- Lines the inside of a load-carrying hip belt on a powered suit, between the belt and the wearer's lower back and hips.
- Datum: the belt's middle behind the spine, at half its height.
- Belt: 54 mm wide, in two 3 mm wings that overlap behind the wearer and let out in 24 mm steps, from 640 to 930 mm in girth. The sizes here are for the belt run fully in. The right wing lies nearer him and ends 132 mm left of the datum; beyond that the belt's face lies 3 mm further back. Straight from 160 mm right of the datum to 140 mm left. On the left it then bends forward 84°. On the right it bends 9°, runs straight for 68 mm, and bends another 32°, rising 32 mm on the way. All bends have a 66 mm radius on the wearer's side.
- Four M5 screw heads on washers stand 3.8 mm out of the belt, at 36 and 84 mm each side, 8 mm below its middle. He must not feel them.
- The load should rest on the muscle beside the spine more than on the spine itself.
- It comes off for washing.
- 3 a year.

One band of cloth-faced foam, 10 mm thick, leaves about 6 mm over the screw heads. It is cut flat by laser, about 517 mm long, and heat-set over a form to the belt's bends. Left straight, it would wrinkle on the inside of the 84° turn.

Along the wings the band is 60 mm high, 3 mm more than the belt at each edge, so the webbing can't cut in. Behind the wearer it swells into two lobes, one on each side of the spine. They reach 45 mm above and 65 mm below the middle and cushion the belt's edges over the muscle there. Between them both edges draw in, but that alone would not spare the spine: only the belt's 54 mm backs the foam, and there it would be as thick over the spine as beside it. So a window 30 mm wide and 54 mm high is cut at the belt's middle, and the load passes to the muscle on each side. The foam left above it, 10 mm high, and below it, 28 mm high, holds the two halves together; the belt doesn't press on it.

Just outside the lobes the top edge stays 30 mm above the middle. A dip there to 27 mm, level with the belt's edge, would let the webbing cut in.

The right end steps up 32 mm to follow the belt. Each step let out carries the belt's bends and its rise 24 mm further from the spine. The wings let out by up to three steps a side, 72 mm, and the belt's tails give the rest of its girth, so one pad can't fit every setting. Each pad is cut for its wearer: the program lengthens the straight middle on each side by as much as his belt is let out there, and the two ends of the form are set as much further apart. The 517 mm are for the belt run fully in; at three steps a side the pad is 661 mm long. A belt that is set anew needs a new pad. Hook and loop holds the pad, so it peels off for washing and needs no screw holes.

The model, in FreeCAD, for the belt run fully in:

```python
"""Belt pad.

Origin on the belt's side of the band, at its right end, level with the belt's middle behind the spine. There x runs along the band toward
the wearer's left, y up and z toward him. The brief's datum lies at x = PAD_MIDDLE of the flat.
"""

import math
import FreeCAD as App
import Part
from FreeCAD import Vector

Y = Vector(0, 1, 0)
BELT_WIDE = 54
BELT_THICK = 3
BELT_RISE = 32
BELT_PAD = 10
BELT_BEND_R = 66
OUT_RIGHT, OUT_LEFT = 0, 0  # how far the wearer's belt is let out on each side: 0, 24, 48 or 72
SPINE_WINDOW = 30  # its width; it is as high as the belt


def both(points):
    """A half outline, and its mirror image about u = 0."""
    return [*points, *[(-p[0], *p[1:]) for p in reversed(points) if p[0]]]


def outline(points):
    """A face through corners (u, v) or (u, v, corner radius)."""
    corners = [Vector(p[0], p[1], 0) for p in points]
    arcs, ends = [], []
    for i, point in enumerate(points):
        corner = corners[i]
        if len(point) == 2:
            ends.append((corner, corner))
            arcs.append(None)
            continue
        radius = point[2]
        back = (corners[i - 1] - corner).normalize()
        ahead = (corners[(i + 1) % len(corners)] - corner).normalize()
        half_angle = back.getAngle(ahead) / 2
        reach = radius / math.tan(half_angle)
        start, end = corner + back * reach, corner + ahead * reach
        middle = corner + (back + ahead).normalize() * (radius / math.sin(half_angle) - radius)
        ends.append((start, end))
        arcs.append(Part.Arc(start, middle, end).toShape())

    edges = []
    for i, arc in enumerate(arcs):
        edges.append(Part.LineSegment(ends[i - 1][1], ends[i][0]).toShape())
        if arc:
            edges.append(arc)
    return Part.Face(Part.Wire(edges))


class Blank:
    """A plate or strap that is cut flat in x, y and folded across x. bends: (x where it starts, angle, inner radius)."""

    def __init__(self, thick, *path):
        """path: from x = 0, a straight length, then (angle, radius), and so on."""
        self.thick, self.bends, self.length = thick, [], 0
        for step in path:
            if isinstance(step, tuple):
                self.bends.append((self.length, *step))
            self.length += self.allowance(*step) if isinstance(step, tuple) else step

    def k(self, radius):
        return 0.38 if radius <= self.thick else 0.43 if radius <= 3 * self.thick else 0.5

    def allowance(self, angle, radius):
        return math.radians(abs(angle)) * (radius + self.k(radius) * self.thick)

    def hinge(self, start, angle, radius):
        return Vector(start, 0, self.thick + radius if angle > 0 else -radius)

    def carried(self, x):
        """How the bends before x move the flat."""
        place = App.Placement()
        for start, angle, radius in (bend for bend in self.bends if bend[0] < x):
            turn = App.Placement(Vector(0, 0, 0), App.Rotation(Y, -angle), self.hinge(start, angle, radius))
            shift = App.Placement(Vector(-self.allowance(angle, radius), 0, 0), App.Rotation())
            place = place * turn * shift
        return place

    def folded(self, face):
        flat = face.extrude(Vector(0, 0, self.thick))
        cuts = [-1000, *[x for start, *bend in self.bends for x in (start, start + self.allowance(*bend))], 1000]
        parts = []
        for low, high, bend in zip(cuts[::2], cuts[1::2], [*self.bends, None]):
            leg = flat.common(Part.makeBox(high - low, 4000, 100, Vector(low, -2000, -50)))
            place = self.carried(high).toMatrix()
            parts.append(leg.transformed(place))
            if bend:
                section = max(leg.Faces, key=lambda f: f.CenterOfMass.x)
                curve = section.revolve(self.hinge(*bend), Y * (-1 if bend[1] > 0 else 1), abs(bend[1]))
                parts.append(curve.transformed(place))
        return parts[0].multiFuse(parts[1:]).removeSplitter()


PAD_BAND = Blank(BELT_PAD, 3, (32, BELT_BEND_R - BELT_PAD), 68, (9, BELT_BEND_R - BELT_PAD), 160 + OUT_RIGHT + 140 + OUT_LEFT + BELT_THICK, (84, BELT_BEND_R - BELT_PAD - BELT_THICK), 14)
PAD_MIDDLE = PAD_BAND.bends[2][0] - 140 - OUT_LEFT - BELT_THICK


def belt_pad_flat():
    """One padded band round the hips, which swells into a lobe on each side of the spine and is open over it."""
    half, (first, second, _) = BELT_WIDE / 2 + 3, PAD_BAND.bends
    climb = [(0, BELT_RISE), (first[0] + PAD_BAND.allowance(*first[1:]) + 6, BELT_RISE, 20), (second[0] - 6, 0, 20)]
    lobed = lambda points: [(PAD_MIDDLE + x, *rest) for x, *rest in sorted(both(points))]
    top = lobed([(0, 35, 30), (36, 47, 26), (68, half, 34)])
    bottom = lobed([(0, -54, 24), (42, -69, 30), (76, -42, 50), (130, -half, 100)])
    window = outline([(PAD_MIDDLE + x, y, 5) for x, y in both([(SPINE_WINDOW / 2, -BELT_WIDE / 2), (SPINE_WINDOW / 2, BELT_WIDE / 2)])])
    band = outline([*[(x, y - half, *r) for x, y, *r in climb], *bottom, (PAD_BAND.length, -half, 10), (PAD_BAND.length, half, 10), *top[::-1],
                    *[(x, y + half, *r) for x, y, *r in climb[::-1]]])
    return band.cut(window)


result = PAD_BAND.folded(belt_pad_flat())
Part.show(result)
```
